Lower half of a pool-cleaning robot: it catches the dirt and carries the running gear. Heights are from the pool floor, x across and y along from the centre.
- The cover lands at z 67; its outline is 230 x 406, corners 46, widened to x ±141 over |y| < 53.
- Four 10 mm axles at y ±137, z 57.5. Hubs start at x ±130.5, tyre centres are at ±150. Up to 120 N on one wheel.
- Two 58 mm wide latches turn on 5 mm pins at x ±128, z 20.5, and each pulls up with 60 N. Retainers 70 mm wide, top at z 17.8, close the bearings from below, each on two screws at x ±115.5, y ±24.
- The filter, 212 x 388, rests at z 62.8.
- Brush bars 170 x 14 at y ±55, top at z 18.5; 18 mm skids at y ±185, top at z 16.5.
- 15.5 m³/h enters at y ±105, under rubber flaps 120 x 37 seated at z 32.
- It drains at x ±72, under 32 x 80 mesh patches. Rubber flaps below the floor cover the slots, each on three 3.4 mm studs at x ±52, y 0 and ±28.
- Holds a litre. Sun, chlorinated water. 30,000 a year.

Sun and chlorine point to ASA, and 30,000 a year to one injection moulding with 3 mm walls and 1.5° draft outside. The axles decide the sides. 120 N at the tyre's centre acts 29 mm from the middle of the axle's grip, so each axle gets 18.4 mm of bore in a 17 mm boss with a gusset; the pressure there peaks near 7 MPa. These bosses need a slide in the mould on each side.

The latch bearings are open below, so they draw with the floor, and the pull goes into their closed tops. Each inlet throat narrows to 110 x 22 mm, which gives 0.9 m/s through the pair, and its lip stands 18.5 mm above the inner floor, so settled dirt stays in. Ribs inside end at 62.8 to carry the filter, and a pair of them stiffens the wall at each axle. Brushes lie in channels pressed up into the floor. Ten slots of 3 x 34 mm on each side drain it. A 3 mm tongue round both ends locates the cover.

The model, in FreeCAD:

```python
"""Tray."""

import math
import FreeCAD as App
import Part
from FreeCAD import Vector

DRAFT = 1.5
RIB_DRAFT = 0.6
WALL, GAP = 3, 0.3
PILOT_D = 2.8
CLEAR_D = 3.9
BOSS_D = 7
LONG_SCREW, SHORT_SCREW = 16, 9.5
TYRE_R = 57.5
WHEELBASE = 274
WHEEL_X = 135.5
AXLE_Z = TYRE_R
HUB_END = -5
AXLE_D = 10
AXLE_HEAD_D = 15
AXLE_BOSS_D, AXLE_GUSSET, AXLE_FIT = 17, 24, 0.04  # the axle is knurled where it is pressed in
BODY_W, BODY_L, BODY_R = 230, 406, 46
FLOOR_Z, SEAM_Z, DECK_Z, BILGE_R, SHOULDER_R = 10.5, 67, 83.5, 20, 16
BULGE_X, BULGE_TIP, BULGE_ROOT, BULGE_R, BULGE_BLEND = 141, 53, 72, 24, 8
SCALLOP_X, SCALLOP_R, SCALLOP_DEPTH, SCALLOP_RISE = (-44, -15, 15, 44), 13, 5, 28
LIP_H, LIP_T = 3, 1.2
INTAKE_Y, INTAKE_W, INTAKE_L, THROAT_Z, THROAT_WALL = 105, 110, 22, 32, 2.5
KEEPER_X = 40
KEEPER_Y = 122
BRUSH_Y, BRUSH_Z, BRUSH_L, BRUSH_W, BRUSH_SCREW_X = 55, 18.5, 170, 14, 78
DRAIN_X = 72
DRAIN_SLOT = (3, 34)
DRAIN_PITCH = (5, 37)
DRAIN_CELLS = (5, 2)
STUD_X = -20
STUD_PITCH = 28
STUD_D = 3.4
SKID_Y = 185
SKID_R = 9
SKID_TOP = 16.5
SKID_PAD = 2.4
LEDGE_Z, LEDGE_L, LEDGE_X, LEDGE_Y, AXLE_RIB = 62.8, 26, 62, 85, 9
LATCH_W = 58
LATCH_T = 2.6
PIVOT_X = 128
PIVOT_Z = 20.5
STUB_D = 5
STUB_L = 4.5
BED_GAP = 0.5
RETAINER_X, RETAINER_W, RETAINER_SCREW, STOP_X = 109.5, 70, (115.5, 24), 122.4
SIDES = (1, -1)


def tan(degrees):
    return math.tan(math.radians(degrees))


def outline(corners, z=0, inset=0):
    """A closed wire at z around counterclockwise corners (x, y, radius), moved inward by inset."""
    bends = []
    for i, (x, y, r) in enumerate(corners):
        corner = Vector(x, y, z)
        last, following = corners[i - 1], corners[(i + 1) % len(corners)]
        before = (corner - Vector(last[0], last[1], z)).normalize()
        after = (Vector(following[0], following[1], z) - corner).normalize()
        half, side = before.getAngle(after) / 2, before.cross(after).z
        corner = corner + (after - before) * (inset / side)
        if r:
            r -= math.copysign(inset, side)
        middle = corner + (after - before).normalize() * (r / math.cos(half) - r)
        length = r * math.tan(half)
        bends.append((r, corner - before * length, middle, corner + after * length))
    edges = []
    for (r, start, middle, end), following in zip(bends, bends[1:] + bends[:1]):
        if r:
            edges.append(Part.Arc(start, middle, end).toShape())
        edges.append(Part.LineSegment(end, following[1]).toShape())
    return Part.Wire(edges)


def drafted(corners, z0, z1, draft=DRAFT, inset=0):
    """The outline stands at z0 and narrows toward z1."""
    lean = abs(z1 - z0) * tan(draft)
    return Part.makeLoft([outline(corners, z0, inset), outline(corners, z1, inset + lean)], True, True)


def rounded(w, l, r=0, at=(0, 0)):
    x, y = at
    return [(x - w / 2, y - l / 2, r), (x + w / 2, y - l / 2, r), (x + w / 2, y + l / 2, r), (x - w / 2, y + l / 2, r)]


def polygon(points):
    return [(x, y, 0) for x, y in points]


def slot(w, l, at):
    """A wire with round ends, l long overall in y."""
    x, y = at
    r, h = w / 2, l / 2 - w / 2
    a, b = Vector(x + r, y - h, 0), Vector(x + r, y + h, 0)
    c, d = Vector(x - r, y + h, 0), Vector(x - r, y - h, 0)
    return Part.Wire([
        Part.LineSegment(a, b).toShape(),
        Part.Arc(b, Vector(x, y + h + r, 0), c).toShape(),
        Part.LineSegment(c, d).toShape(),
        Part.Arc(d, Vector(x, y - h - r, 0), a).toShape(),
    ])


def block(w, l, z0, z1, at=(0, 0), r=0, draft=DRAFT):
    return drafted(rounded(w, l, r, at), z0, z1, draft)


def peg(d, z0, z1, at=(0, 0), draft=0, seam=0):
    """A round boss or core pin, d across at z0, with its seam at that angle."""
    h, base, way = abs(z1 - z0), Vector(at[0], at[1], z0), Vector(0, 0, z1 - z0)
    if draft:
        solid = Part.makeCone(d / 2, d / 2 - h * tan(draft), h, base, way)
    else:
        solid = Part.makeCylinder(d / 2, h, base, way)
    return solid.rotated(base, Vector(0, 0, 1), seam)


def prism(wire, height):
    return Part.Face(wire).extrude(Vector(0, 0, height))


def across(wire, width):
    """An outline of (x, z), drawn out along y to both sides."""
    return prism(wire, width).rotated(Vector(), Vector(1, 0, 0), 90).translated(Vector(0, width / 2, 0))


def around(shape, count):
    return [shape.rotated(Vector(), Vector(0, 0, 1), 360 * k / count) for k in range(count)]


def rib(profile, root, z0, z1):
    """A radial rib of that (radius, z) profile, root thick at z0 and thinner toward z1."""
    return across(outline(polygon(profile)), 2 * root).common(block(400, root, z0, z1, draft=RIB_DRAFT))


def body_plan():
    side = BODY_W / 2
    half = [
        (side, -BODY_L / 2, BODY_R),
        (side, -BULGE_ROOT, BULGE_BLEND),
        (BULGE_X, -BULGE_TIP, BULGE_R),
        (BULGE_X, BULGE_TIP, BULGE_R),
        (side, BULGE_ROOT, BULGE_BLEND),
        (side, BODY_L / 2, BODY_R),
    ]
    return half + [(-x, -y, r) for x, y, r in half]


def tub(inset):
    """The body from the seam to its floor, with the edge there rolled."""
    end_z = FLOOR_Z + inset
    body = drafted(body_plan(), SEAM_Z, end_z, DRAFT, inset)
    return body.makeFillet(BILGE_R - inset, [e for e in body.Edges if abs(e.CenterOfMass.z - end_z) < 0.001])


def bulge_section(inset):
    low, high, x = FLOOR_Z + inset, DECK_Z - inset, BULGE_X - inset
    return outline([
        (0, low, 0),
        (x - (SEAM_Z - low) * tan(DRAFT), low, BILGE_R - inset),
        (x, SEAM_Z, 0),
        (x - (high - SEAM_Z) * tan(DRAFT), high, SHOULDER_R - inset),
        (0, high, 0),
    ])


def latch_bed(grow, start_x, end_z, opening):
    """The bed of a latch, with a further opening; grown by a wall, the pad behind it."""
    section = across(bulge_section(LATCH_T + BED_GAP + grow), 2 * LATCH_W)
    section = section.cut(across(outline(polygon(opening)), 3 * LATCH_W))
    lean = abs(end_z - SEAM_Z) * tan(RIB_DRAFT)
    bed = block(60, LATCH_W + 2 * (GAP + grow + lean), end_z, SEAM_Z, (start_x - grow + 30, 0), draft=RIB_DRAFT)
    return around(bed.cut(section), 2)


def tray_beds(grow):
    """Each has room below for the latch's knuckle."""
    roof = PIVOT_Z + STUB_D / 2 + GAP + BED_GAP + grow
    return latch_bed(grow, STOP_X, FLOOR_Z - 1, [(0, 0), (200, 0), (200, roof), (0, roof)])


RETAINER_Z = PIVOT_Z - STUB_D / 2 - 2 * GAP / 3
RETAINER_SCREWS = [(s * RETAINER_SCREW[0], t * RETAINER_SCREW[1]) for s in SIDES for t in SIDES]


def retainer_pockets(grow, end_x):
    start_x = RETAINER_X - 2 * GAP - grow
    return around(block(end_x - start_x, RETAINER_W + 4 * GAP + 2 * grow, FLOOR_Z - 1, RETAINER_Z + grow, ((start_x + end_x) / 2, 0), draft=DRAFT), 2)


def brush_channels(grow):
    return around(block(BRUSH_L + 2 + 2 * grow, BRUSH_W + 1.5 + 2 * grow, FLOOR_Z - 1, BRUSH_Z + grow, (0, BRUSH_Y), 4.5 + grow, DRAFT), 2)


def scallops(grow):
    groove = Part.makeCylinder(SCALLOP_R + grow, 80, Vector(0, -40, SCALLOP_DEPTH - BILGE_R - SCALLOP_R), Vector(0, 1, 0))
    groove = groove.rotated(Vector(), Vector(1, 0, 0), SCALLOP_RISE)
    return [s for x in SCALLOP_X for s in around(groove.translated(Vector(x, BODY_L / 2 - BILGE_R - 1, FLOOR_Z + BILGE_R)), 2)]


# along each axle z points outward and y up
AXLES = [App.Placement(Vector(), App.Rotation(Vector(0, 0, 1), turn))
         * App.Placement(Vector(WHEEL_X, y, AXLE_Z), App.Rotation(Vector(1, 1, 1), 120))
         for turn in (0, 180) for y in (-WHEELBASE / 2, WHEELBASE / 2)]
AXLE_SEAT = BODY_W / 2 - WALL - (SEAM_Z - AXLE_Z + AXLE_HEAD_D / 2) * tan(DRAFT) - WHEEL_X
KEEPER_SCREWS = [(s * x, s * KEEPER_Y) for s in SIDES for x in (-KEEPER_X, KEEPER_X)]
BRUSH_SCREWS = [(s * x, s * BRUSH_Y) for s in SIDES for x in (-BRUSH_SCREW_X, 0, BRUSH_SCREW_X)]
STUDS = [(STUD_X, y) for y in (-STUD_PITCH, 0, STUD_PITCH)]

floor_top = FLOOR_Z + WALL
room = tub(WALL)
room = room.cut(scallops(WALL))
room = room.cut(tray_beds(WALL) + retainer_pockets(WALL, BULGE_X + 1) + brush_channels(WALL))
room = room.cut(around(block(20, RETAINER_W + 5, FLOOR_Z, PIVOT_Z + STUB_D / 2 + WALL, (PIVOT_X + 10 - STUB_D / 2 - WALL, 0), draft=DRAFT), 2))
room = room.cut([block(BOSS_D + 4, BOSS_D, RETAINER_Z, RETAINER_Z + SHORT_SCREW, (x + math.copysign(2, x), y), 2.5, 1) for x, y in RETAINER_SCREWS])
throats = [block(INTAKE_W + 2 * THROAT_WALL + 2, INTAKE_L + 2 * THROAT_WALL + 2, FLOOR_Z, THROAT_Z, (0, s * INTAKE_Y), 5, 2.5) for s in SIDES]
room = room.cut(throats)
# the seams of these bosses lie inside the throats, those of the skids' inside the bilge
room = room.cut([peg(BOSS_D + 1.5, FLOOR_Z, THROAT_Z, at, 1, math.copysign(90, -at[1])) for at in KEEPER_SCREWS])
room = room.cut([peg(BOSS_D + 0.5, BRUSH_Z, BRUSH_Z + LONG_SCREW, at, 1) for at in BRUSH_SCREWS])
room = room.cut([peg(2 * (SKID_R + WALL) + 1, FLOOR_Z, SKID_TOP + SKID_PAD, (0, s * SKID_Y), DRAFT, s * 90) for s in SIDES])
# ribs on which the filter lies; a pair of them stiffens the wall at each axle
side_ribs = (LEDGE_Y, WHEELBASE / 2 - AXLE_RIB, WHEELBASE / 2 + AXLE_RIB)
ledges = [block(LEDGE_L, 2.6, FLOOR_Z, LEDGE_Z, (s * (BODY_W / 2 - 1), t * y), draft=RIB_DRAFT) for s in SIDES for t in SIDES for y in side_ribs]
ledges += [block(2.6, LEDGE_L, FLOOR_Z, LEDGE_Z, (t * LEDGE_X, s * (BODY_L / 2 - 1)), draft=RIB_DRAFT) for s in SIDES for t in SIDES]
room = room.cut(ledges).removeSplitter()

tray = tub(0)
tray = tray.cut(scallops(0))
tray = tray.cut(tray_beds(0) + retainer_pockets(0, PIVOT_X + STUB_D / 2 + 2 * GAP) + brush_channels(0))
# bearings that hang on the latches' stubs; the retainers close them below
bearing_w = STUB_D + GAP
tray = tray.cut([across(slot(bearing_w, 10 + bearing_w, (s * PIVOT_X, PIVOT_Z - 5 - GAP / 3)), 2 * (LATCH_W / 2 + STUB_L + 1)) for s in SIDES])
tray = tray.cut([peg(PILOT_D, RETAINER_Z, RETAINER_Z + SHORT_SCREW - 2, at, RIB_DRAFT) for at in RETAINER_SCREWS])
root, tip = AXLE_SEAT + 2, HUB_END - 0.5
gusset = rib([(6, root), (AXLE_GUSSET, root), (AXLE_BOSS_D / 2 - 1, tip - 0.5), (6, tip - 0.5)], 2.2, root, tip)
gusset = gusset.rotated(Vector(), Vector(0, 0, 1), -90)
tray = tray.fuse([shape.transformed(at.toMatrix()) for at in AXLES for shape in (peg(AXLE_BOSS_D, root, tip, draft=1), gusset)]).removeSplitter()
tray = tray.cut(room)
tray = tray.cut([peg(AXLE_D - AXLE_FIT, AXLE_SEAT - 1, HUB_END).transformed(at.toMatrix()) for at in AXLES])
# tongue that locates the cover, clear of the bulges
tongue = prism(outline(rounded(BODY_W - 2 * (WALL - LIP_T), BODY_L - 2 * (WALL - LIP_T), BODY_R - WALL + LIP_T), SEAM_Z), LIP_H)
tongue = tongue.cut(prism(outline(rounded(BODY_W - 2 * WALL, BODY_L - 2 * WALL, BODY_R - WALL), SEAM_Z), LIP_H))
tongue = tongue.cut(prism(outline(rounded(2 * BODY_W, 2 * (BULGE_ROOT + BULGE_BLEND)), SEAM_Z), LIP_H))
tray = tray.fuse(tongue).removeSplitter()
tray = tray.cut([block(INTAKE_W + 2, INTAKE_L + 2, FLOOR_Z, THROAT_Z, (0, s * INTAKE_Y), 2.5, 2.5) for s in SIDES])
tray = tray.cut([peg(PILOT_D, THROAT_Z, floor_top + 1, at, RIB_DRAFT) for at in KEEPER_SCREWS])
tray = tray.cut([peg(PILOT_D, BRUSH_Z, BRUSH_Z + LONG_SCREW - 2, at, RIB_DRAFT) for at in BRUSH_SCREWS])
tray = tray.cut([peg(2 * SKID_R + 1.6, FLOOR_Z - 1, SKID_TOP, (0, s * SKID_Y), DRAFT) for s in SIDES])
drains = []
for i in range(DRAIN_CELLS[0]):
    for j in range(DRAIN_CELLS[1]):
        x = DRAIN_X + (i - (DRAIN_CELLS[0] - 1) / 2) * DRAIN_PITCH[0]
        y = (j - (DRAIN_CELLS[1] - 1) / 2) * DRAIN_PITCH[1]
        drains += around(prism(slot(*DRAIN_SLOT, (x, y)), WALL).translated(Vector(0, 0, FLOOR_Z)), 2)
for x, y in STUDS:
    drains += around(peg(STUD_D, FLOOR_Z, floor_top, (DRAIN_X + x, y)), 2)
tray = tray.cut(drains)
tray = tray.cut([peg(CLEAR_D, SKID_TOP, SKID_TOP + SKID_PAD, (0, s * SKID_Y)) for s in SIDES])

result = tray.removeSplitter()
Part.show(result)
```
